- The last gear in a small solar toy car; it turns the wheels' axle.
- Axle: 2 mm steel with a knurled seat, 2.4 mm across and 4 mm long, that ends at a 3.2 mm collar. The teeth's middle must lie 3.1 mm from the collar.
- Driven 4:1 by an 8-tooth pinion, module 0.4, 20°, shifted +0.5, at 8.02 mm. It spans the teeth's middle by at least 2 mm on each side.
- The axle runs 9 mm above the ground, and nothing may hang lower than 2 mm. From 5.6 mm below the axle the gear runs in a slot 3.4 mm wide.
- Torque: 0.7 N mm in use, 15 N mm if the motor jams while the car is pushed.
- Pressed on in the factory, 100,000 a year, exposed to some dust.

The ratio gives 32 teeth, shifted -0.5 to suit the pinion. The tips then lie at 6.6 mm radius, 2.4 mm above the ground.

The teeth are 1.8 mm wide, which leaves 0.8 mm on each side in the slot. At 15 N mm the pitch radius of 6.4 mm gives 2.3 N. On the tip of a single tooth, 0.9 mm high and 0.58 mm thick at the root, that is about 21 MPa. Acetal takes it, and runs dry.

A 1.8 mm disc alone would grip the axle poorly, so a hub 4.8 mm across adds 2.2 mm and uses the whole knurled seat. The hub's end stops on the collar and sets the position. The bore is 2.36 mm, 0.04 mm tight, with a chamfer to start it. Teeth, hub and bore form in one mould half; the gate is on the flat face, which touches nothing.

CAD program (CadQuery, mm):

```python
"""Axle gear. About z, the middle of its teeth at the origin."""

import math
import cadquery as cq

GEAR_SEAT_D = 2.4
GEAR_GRIP = 0.04
MODULE = 0.4  # as the pinion that drives it
GEAR_TEETH = 32
SHIFT, BACKLASH = 0.5, 0.04
GEAR_W = 1.8
AXLE_GEAR_HUB = (4.8, 2.2)


def pinion_half_angle(radius, teeth, shift):
    """Half the angle that an involute tooth of 20 degrees spans at a radius."""
    pressure, pitch = math.radians(20), MODULE * teeth / 2
    here = math.acos(min(pitch * math.cos(pressure) / radius, 1))
    thickness = MODULE * (math.pi / 2 + 2 * shift * math.tan(pressure)) - BACKLASH / 2
    return thickness / (2 * pitch) + (math.tan(pressure) - pressure) - (math.tan(here) - here)


def polar(r, angle):
    return (r * math.cos(angle), r * math.sin(angle))


def spur(teeth, shift):
    """The outline of a spur gear, one tooth along +x, at the underside of the teeth."""
    pitch = MODULE * teeth / 2
    root = pitch - MODULE * min(1.25 - shift, 1.65 - 2 * shift)
    tip = pitch + MODULE * min(1 + shift, 1.3)
    start = pitch * math.cos(math.radians(20))  # base circle, outside the root
    radii, step = (start, (start + tip) / 2, tip), 2 * math.pi / teeth
    foot = pinion_half_angle(start, teeth, shift)

    outline = cq.Workplane("XY", origin=(0, 0, -GEAR_W / 2)).moveTo(*polar(root, -foot))
    for k in range(teeth):
        rising, falling = (
            [polar(r, k * step + way * pinion_half_angle(r, teeth, shift)) for r in radii]
            for way in (-1, 1)
        )
        outline = (
            outline.lineTo(*rising[0])
            .threePointArc(rising[1], rising[2])
            .lineTo(*falling[2])
            .threePointArc(falling[1], falling[0])
            .lineTo(*polar(root, k * step + foot))
        )
        if k < teeth - 1:
            outline = outline.lineTo(*polar(root, (k + 1) * step - foot))
    return outline.close()


gear = spur(GEAR_TEETH, -SHIFT).extrude(GEAR_W)

# hub, narrowing away from the teeth
gear = (
    gear.faces("<Z")
    .workplane(origin=(0, 0, 0))
    .circle(AXLE_GEAR_HUB[0] / 2)
    .extrude(AXLE_GEAR_HUB[1], taper=1)
)

# straight bore for the shaft, with a chamfered mouth at the hub's end
gear = gear.faces("<Z").workplane(origin=(0, 0, 0)).hole(GEAR_SEAT_D - GEAR_GRIP)
gear = gear.faces("<Z").edges(cq.selectors.RadiusNthSelector(0)).chamfer(0.2)

result = gear
```
